A toy drone's rotor hangs on a small upright shaft, driven by a gear. Datum: underside of the lower bush, z 0 upward; mm.
- Two bronze bushes, bore 2.0, at z 0 to 2 and 8.7 to 10.7.
- A washer, 2.2×5×0.3, lies below the lower bush and takes the lift, 0.46 N. The shaft must have 0.2 end float.
- Gear: bore 1.56, from z 10.7 to 16.5. It goes on from above after the shaft is in its bushes.
- Propeller sleeve: bore 1.46, from z 16.5 to 25.2, where it narrows; also from above.
- Both must turn with the shaft at 6,100 rpm, with 5.7 mN m steady and 12 mN m at peak.
- Damp garden air.
- 400,000 a year, four per aircraft.

The lift needs a collar below the washer, and at 400,000 a year a headed wire makes it without the chips of turning from 3.6 mm bar. The wire is 304 stainless, for damp air.

The head is 3.6 mm across and 0.8 mm thick, so it cannot pass the washer's 2.2 mm bore. The journal is ground to 1.96 mm.

Above it the shaft steps down to 1.6 and then 1.5 mm. The gear's 1.56 mm bore slips over the tip and is pressed only on its own seat, down to the ground shoulder at z 10.7. The distance from head to shoulder thus sets the float. Both seats are knurled to carry the torque.

At the 1.5 mm tip the peak gives 16 x 12 / (π x 1.5³) = 18 N/mm², which is low for this steel.

The part in OpenSCAD (millimetres):

```openscad
// Rotor shaft. The gear slips over the thinner tip and is pressed down to the ground shoulder, which sets the end float; both seats are knurled.
// The brief's z 0, the underside of the lower bush, lies here at z 45 (BUSH_LOW).

$fn = 96;

GEAR_SEAT = 55.7;
GEAR_HUB_TOP = 61.5;
BUSH_LOW = 45;
WASHER_T = 0.3;
END_FLOAT = 0.2;
SHAFT_D = 1.96;
SHAFT_TOP = 69.8;
SHAFT_HEAD_D = 3.6;
SHAFT_HEAD_H = 0.8;
KNURL_D = 1.6;  // the seats of gear and hub sleeve
TIP_D = 1.5;
SHAFT_NECK = BUSH_LOW - END_FLOAT - WASHER_T;

// Radius and height round the rotor shaft
module shaft_profile() {
    head = SHAFT_HEAD_D / 2;
    journal = SHAFT_D / 2;
    knurl = KNURL_D / 2;
    tip = TIP_D / 2;
    bottom = SHAFT_NECK - SHAFT_HEAD_H;
    polygon([
        [0, bottom],
        [head - 0.2, bottom],
        [head, bottom + 0.2],
        [head, SHAFT_NECK],
        [journal, SHAFT_NECK],
        [journal, GEAR_SEAT],
        [knurl, GEAR_SEAT],
        [knurl, GEAR_HUB_TOP - 0.2],
        [tip, GEAR_HUB_TOP],
        [tip, SHAFT_TOP - 0.4],
        [tip - 0.2, SHAFT_TOP],
        [0, SHAFT_TOP]
    ]);
}

// The knurl is drawn as a plain round
module shaft() {
    rotate_extrude() shaft_profile();
}

shaft();
```
